A tool wrist is tilted by a hydraulic cylinder that pushes and pulls on two lugs. This part stiffens the wrist's upright plate behind one lug.

- Number: two per wrist, two wrists per machine, 40 a year.
- The upright plate is 8 mm thick. The lugs, each 8 mm thick, stand on its inner face, 14.5 mm either side of the middle. Datum: the lower horizontal plate's upper face.
- A second horizontal plate closes the wrist above; its lower face is 215 mm up. Both horizontal plates reach 90 mm and more outward from the upright one.
- The lug's foot is centred 28 mm up. The cylinder's pin is 45 mm from the upright plate's inner face.
- From 187 mm up, the upright plate is notched away at this place.
- Force along the plate, shared by the two lugs: up to 18.9 kN downward and 14.1 kN upward.

Each lug takes 9.4 kN at 45 mm from the plate, a moment of 424 N m that tries to bend the plate locally. The rib stands on the outer face in line with the lug and carries the moment to the two horizontal plates. Just above the lug's middle, 187/215 of it remains, or 369 N m.

A strip 32 mm deep and 8 mm thick would see 270 MPa on its own, too much for mild steel. Welded to the plate, it works with a band of it. With 40 mm of the 8 mm plate, the section modulus is about 2970 mm³ and the stress 124 MPa.

The length is 215 mm, the full gap, so that both ends can be welded. It thereby also bridges the notch. At 8 mm it matches the lug, and force passes straight through. It is a plain laser-cut rectangle, coated with the wrist.

The part in build123d (millimetres):

```python
"""Wrist rib. The origin is its middle, 107.5 mm above the brief's datum; x points outward from the upright plate, y up."""

import functools
from build123d import *

S235 = "mild steel S235"
RED = "#d51b28 paint"
LUG_T = 8
WRIST_T = 8
WRIST_ZS = (1432, 1663)
WRIST_RIB = 32


def piece(label=None, **facts):
    """Labels a piece for the parts list, with its function's name or the label, and builds it once."""
    def enter(make):
        built = functools.cache(make)
        built.label = label or make.__name__[5:].replace("_", " ").capitalize()
        built.facts = facts
        return built
    return enter


def made(material, finish, **facts):
    return piece(material=material, finish=finish, **facts)


def rectangle_plate(w, h, t, radius=0):
    with BuildPart() as part:
        with BuildSketch():
            RectangleRounded(w, h, radius) if radius else Rectangle(w, h)
        extrude(amount=t / 2, both=True)
    return part.part


@made(S235, RED)
def make_wrist_rib():
    return rectangle_plate(WRIST_RIB, WRIST_ZS[1] - WRIST_ZS[0] - 2 * WRIST_T, LUG_T)


result = make_wrist_rib()
```
